A short roller conveyor stands on two welded stands, each with two upright legs of 50 mm square tube whose facing sides are 394 mm apart. Horizontal members join the legs, centred 91.5 and 320 mm above the floor. A shove of 200 N at roller height, 745 mm, must not rack the stand. On one stand the lower member also holds a strap that docks the conveyor to the robot's base: the strap's underside is 118 mm above the floor, and its two M6 screws lie 22 mm to each side of the middle. The blind nuts for them have heads 1.5 mm high, need 9 mm holes and grip walls of 3 to 5.5 mm. With four members in a conveyor, 600 are made a year.

All four positions can use the same piece, so I make one: S235 box tube, 50 x 50 x 3 mm, sawn square to 394 mm and welded between the legs.

The tube is as wide as the legs, so the sides lie flush. Its top is at 116.5 mm in the lower position, and the 1.5 mm nut heads bring the seat to the strap's 118 mm. The 3 mm wall is the thinnest that those nuts grip.

The shove puts 100 N on each leg, 745 mm above the floor. Even if one tie took all of it, that is 75 N m; with a section modulus of about 7.8 cm³ it gives about 10 MPa, so strength has ample reserve.

Two 9 mm holes are drilled in a jig, 22 mm from the middle, where bending from a sideways shove is close to zero. Three of the four ties don't use them; one drilling jig and one stock item are simpler than two kinds.

CAD program (CadQuery, mm):

```python
"""Conveyor tie."""

import cadquery as cq

RIVET_NUT_HOLE = 9
BEAM_WALL = 3
BEAM_R = 6
BELT_W = 500
CHANNEL_T = 3
LEG = 50
LEG_X = BELT_W / 2 - CHANNEL_T - LEG / 2
STRAP_BOLTS = (-22, 22)

length = 2 * LEG_X - LEG
bore = LEG - 2 * BEAM_WALL

inside = cq.Workplane("XY").box(length, bore, bore).edges("|X").fillet(BEAM_R - BEAM_WALL)

tube = (
    cq.Workplane("XY")
    .box(length, LEG, LEG)
    .edges("|X")
    .fillet(BEAM_R)
    .cut(inside)
    .faces(">Z")
    .workplane(origin=(0, 0, LEG / 2))
    .pushPoints([(x, 0) for x in STRAP_BOLTS])
    .hole(RIVET_NUT_HOLE, BEAM_WALL)
)

result = tube
```
